Design the shaft of an outrunner motor that drives a propeller directly at 21,500 rpm. Heights are in mm from the motor's mounting face, positive toward the propeller.

- Two ball bearings, bore 3.992 to 4.000, at 0.2 to 4.2 and 11 to 15. Their inner rings are 5.6 across.
- The rotor's aluminium bell has a 5.00 bore from 15.6 to 19.5 and must stay fixed on the shaft.
- The propeller hub, bore 5.05, sits on the bell from 19.5 to 27. An M5 nut 6.8 high clamps it.
- Thrust: 25 N, pulling the shaft toward the propeller.
- Below the mounting face there is a clear hole, 8 across and 5 deep.
- The rotor must come out by hand for cleaning once its retainer is off.
- Dusty, sometimes damp air.

The shaft has to slip through its bearings yet grip the bell, so it has two diameters. The journal is ground to 3.988 mm, which leaves 0.004 to 0.012 mm in the bearings. The bell's seat is 5.03 mm, a 0.03 mm press. Between them a 5.6 mm collar, 0.6 mm high, stops the bell and rests on the upper bearing's inner ring only.

Thrust pulls upward, so the retainer goes below the lower bearing: a 3.2 mm groove for an E-clip just under the mounting face, with a shim for the 0.2 mm gap. The 25 N on the groove's 8 mm² core is 3 MPa. The clip is 7 mm across and stays inside the 8 mm hole.

420 stainless resists damp and can be hardened. The part is turned soft, induction hardened along the journal and ground. The M5 end stays soft, so that a crash bends it rather than snaps it. It ends at 34.5 mm, 0.7 mm past the nut.

CAD program (build123d, mm):

```python
"""Shaft."""

from build123d import *

TUBE_H = 15
BEARING_BORE = 4
BEARING_INNER_D = 5.6
CLIP_T = 0.6
CLIP_GROOVE_D = 3.2
CEILING_Z = 15.6
SEAT_Z = 19.5
SHAFT_D = 5
SHAFT_END_Z = -1.8
SHAFT_TOP_Z = 34.5
PRESS = 0.03
JOURNAL_PLAY = 0.012  # slips through a 684's bore of 3.992 to 4.000, so the rotor pulls out once its clip is off
LEAD_IN = 0.3


def shaft_section():
    journal, seat, stud = (BEARING_BORE - JOURNAL_PLAY) / 2, (SHAFT_D + PRESS) / 2, SHAFT_D / 2
    groove = -CLIP_T - 0.05
    return [(0, SHAFT_END_Z), (journal - LEAD_IN, SHAFT_END_Z), (journal, SHAFT_END_Z + LEAD_IN), (journal, groove), (CLIP_GROOVE_D / 2, groove), (CLIP_GROOVE_D / 2, 0), (journal, 0),
            (journal, TUBE_H), (BEARING_INNER_D / 2, TUBE_H), (BEARING_INNER_D / 2, CEILING_Z), (seat, CEILING_Z), (seat, SEAT_Z - 0.5), (stud, SEAT_Z), (stud, SHAFT_TOP_Z - 0.6),
            (stud - 0.6, SHAFT_TOP_Z), (0, SHAFT_TOP_Z)]


with BuildPart() as shaft:
    with BuildSketch(Plane.XZ):
        Polygon(*shaft_section(), align=None)
    revolve(axis=Axis.Z)

result = shaft.part
```
